We need the pinion for a small servo motor: 27,000 rpm, 20 mN m at stall, greased, 5,000 a year. It drives a 44-tooth wheel, 0.8 mm wide, of module 0.3 and 20 degrees, shifted -0.5, at 7.95 mm centres. The ratio is 44 : 9.

The motor's shaft is 1.5 mm in diameter with a flat 0.15 mm deep over its last 2 mm. The shaft's end stands 0.2 mm past the wheel's outer face. The motor's pilot boss lies 2.45 mm behind the shaft's end, and the pinion mustn't touch it. Don't load the motor's bearings with a heavy press.

Between the 1.51 mm hole and the roots of the nine teeth only 0.37 mm of steel is left. A press fit could split that rim, so the pinion slides on with 0.01 mm of play and is bonded. The flat carries the torque. Even without it, 20 mN m over the bond's 9.4 mm² would be about 2.8 MPa.

For that bond the pinion is 2 mm long, though its wheel is only 0.8 mm wide. It uses the whole flat and stays 0.45 mm clear of the motor's pilot.

The teeth are shifted by +0.5. This suits the wheel's shift and thickens the roots of so small a pinion.

The blank is turned from 42CrMo4 bar and broached to the D-shaped hole. It is then hobbed on that hole, so that the teeth run true to the shaft at 27,000 rpm, and hardened through.

CAD program (CadQuery, mm):

```python
"""Motor pinion. z = 0 is its end toward the motor; the shaft's end lies at z = 2."""

import cadquery as cq
from math import acos, cos, degrees, pi, radians, sin, sqrt, tan


def polar(radius, angle):
    return radius * cos(radians(angle)), radius * sin(radians(angle))


MODULE, TEETH, BACKLASH = 0.3, 9, 0.03
PRESSURE_ANGLE = 20
ADDENDUM, SHIFT, DEDENDUM, ROOT_ROUND = 0.9, 0.5, 1.25, 0.4  # in modules
THINNING = BACKLASH / 2

tip_r = MODULE * (TEETH / 2 + SHIFT + ADDENDUM)
root_r = MODULE * (TEETH / 2 + SHIFT - DEDENDUM)

MOTOR_PINION_LENGTH = 2
MOTOR_PINION_PLAY = 0.01  # its rim is too thin for a press fit: it slides onto the shaft's flat, which carries the torque, and is bonded
MOTOR_SHAFT_D = 1.5
MOTOR_FLAT = 0.15  # deep; it is as long as the pinion, which stops at its end


def half_tooth(radius):
    """Half the angle that an involute tooth spans at that radius, in degrees."""
    pressure, pitch_r = radians(PRESSURE_ANGLE), MODULE * TEETH / 2
    roll = acos(min(1, pitch_r * cos(pressure) / radius))
    thickness = MODULE * (pi / 2 + 2 * SHIFT * tan(pressure)) - THINNING
    return degrees(thickness / (2 * pitch_r) + tan(pressure) - pressure - tan(roll) + roll)


def gear_outline():
    """One tooth points along X."""
    foot = root_r + ROOT_ROUND * MODULE
    radii = foot, (foot + tip_r) / 2, tip_r
    flank, pitch = [(r, half_tooth(r)) for r in radii], 360 / TEETH
    outline = cq.Workplane("XY").moveTo(*polar(foot, -flank[0][1]))
    for k in range(TEETH):
        rise, fall = ([polar(r, k * pitch + side * a) for r, a in flank] for side in (-1, 1))
        outline = (
            outline.threePointArc(rise[1], rise[2])
            .lineTo(*fall[2])
            .threePointArc(fall[1], fall[0])
            .threePointArc(polar(root_r, (k + 0.5) * pitch), polar(foot, (k + 1) * pitch - flank[0][1]))
        )
    return outline.close()


def motor_pinion_hole():
    radius = (MOTOR_SHAFT_D + MOTOR_PINION_PLAY) / 2
    flat = radius - MOTOR_FLAT
    half_chord = sqrt(radius**2 - flat**2)
    return (
        cq.Workplane("XY")
        .moveTo(flat, -half_chord)
        .lineTo(flat, half_chord)
        .threePointArc((-radius, 0), (flat, -half_chord))
        .close()
    )


pinion = gear_outline().extrude(MOTOR_PINION_LENGTH)
pinion = pinion.cut(motor_pinion_hole().extrude(MOTOR_PINION_LENGTH))

result = pinion
```
